- Squeezes a slit steel sleeve onto a motor shaft. Datum: the shaft's axis.
- Sleeve: 21.97 mm outside, four fingers, over a 19 mm shaft.
- Axial space: 12.2 mm between a bead and a circlip.
- Turns at 3,000 rpm in a 48 mm bore.
- Must hold 8.5 N m, reversing, with friction of 0.1.
- Tightened and released on site with a hex key. The key comes straight in through a 10 mm hole in the housing, at the collar's mid-width, its centreline passing 13.5 mm from the axis.
- Repeated motor changes; 2,000 a year.

One screw across one slit is all a fitter can reach through that hole. An M5 × 20 cap screw of class 10.9 or better, tightened to 8.3 N m, pulls about 9 kN, and 2 × 0.1 × 9,000 N × 9.5 mm = 17 N m, twice the need.

The screw sits 14.5 mm from the axis. In line with the access hole, at 13.5, its 5.5 mm clearance hole would break into the 22 mm bore; here 0.75 mm remains, and the key still passes 1 mm off centre.

The collar is 44 mm across and 12 wide, with a 2 mm slit. The head lies in a 9.5 mm pocket and its corner swings at about 22.3 mm radius, inside the 24 available. A flat 19 mm from the axis, opposite the slit, balances the metal removed there. Tempered 42CrMo4 takes the thread's repeated use; the part is turned, drilled, tapped, slit and blackened.

The part in CadQuery (millimetres):

```python
"""Clamp collar. z = 0 is the front face; the slit lies on +x, and the screw comes from +y."""

import cadquery as cq

LEAD = 0.5  # chamfer at both ends of the bore and of the outside
SLEEVE_D = 22
COLLAR_D, COLLAR_W, COLLAR_SLIT = 44, 12, 2
COLLAR_FLAT = 19  # balances the slit and the screw's pocket
CLAMP_OFFSET, CLAMP_SEAT = 14.5, 7.5
M5_D = 5
M5_CLEAR = 5.5
M5_POCKET = 9.5


def sleeve(bore, d, width, size):
    """A plain ring with its edges chamfered."""
    return (
        cq.Workplane("XY")
        .circle(d / 2)
        .circle(bore / 2)
        .extrude(width)
        .edges("%CIRCLE")
        .chamfer(size)
    )


flat = cq.Workplane("XY", origin=(-COLLAR_FLAT - COLLAR_D / 2, 0, COLLAR_W / 2)).box(
    COLLAR_D, COLLAR_D, COLLAR_W
)
slit = cq.Workplane("XY").box(COLLAR_D, COLLAR_SLIT, COLLAR_W, centered=(False, True, False))
screw = cq.Workplane("ZX", origin=(CLAMP_OFFSET, COLLAR_D / 2, COLLAR_W / 2))

collar = (
    sleeve(SLEEVE_D, COLLAR_D, COLLAR_W, LEAD)
    .cut(flat)
    .copyWorkplane(screw)
    .cboreHole(M5_CLEAR, M5_POCKET, COLLAR_D / 2 - CLAMP_SEAT, COLLAR_D / 2)
    .copyWorkplane(screw)
    .hole(M5_D, COLLAR_D)
    .cut(slit)
)

result = collar
```
